An upright gear shaft runs in two taper roller bearings, 25 x 47 x 15 mm. A nut at the shaft's end clamps their inner rings, and this part keeps those rings apart. Its length decides how tightly the bearings run.

- Shaft: 25 mm, a press fit in the bearings
- Inner rings' facing ends: 43.0 mm apart at nominal, to be adjusted on each gearbox
- The rollers' cages turn close outside those ends, more slowly than the shaft
- The housing's shoulder around the part has a 42 mm bore
- Clamping force: up to 20 kN
- Turns with the shaft, in gear oil
- One in each truck, 60 trucks a year

The part is a plain sleeve in compression whose length must be easy to correct. C45 bar, turned, does both: it is stiff, and a lathe can take hundredths off one face at assembly until the bearings have their preload.

The bore is 25.5 mm, so the sleeve slides over the 25 mm shaft and doesn't hold it off its own end faces. The outside is 30 mm, which leaves 6 mm all round to the housing's shoulder for oil. Bearing tables allow a shoulder of 30 mm at most at this end of a 32005; a sleeve of 32 mm is 2 mm too big and can rub on the cage. Its clearance to the cages must be checked on the bearings that are bought.

The wall of 2.25 mm has an area of 196 mm2, so 20 kN gives 102 MPa, far below the 300 MPa at which C45 yields. The sleeve is cut 44 mm long, 1 mm over the nominal distance, and faced down from there. A length of 43 mm leaves nothing to face off: where the rings sit farther apart, such a sleeve is too short and the bearings run too tight. There are no chamfers or grooves, and both end faces stay full width to bear on the rings.

The part in CadQuery (millimetres):

```python
"""Shaft spacer, drawn about its own axis, at its height in the truck: z counts from the ground."""

import cadquery as cq

SHAFT_SPACER_SECTION = [(12.75, 220.5), (15, 220.5), (15, 264.5), (12.75, 264.5)]  # radius, z; the top 1 mm is stock, faced down at assembly to set the bearings' preload

spacer = (
    cq.Workplane("XZ")
    .polyline(SHAFT_SPACER_SECTION)
    .close()
    .revolve(360, (0, 0, 0), (0, 1, 0))
)

result = spacer
```
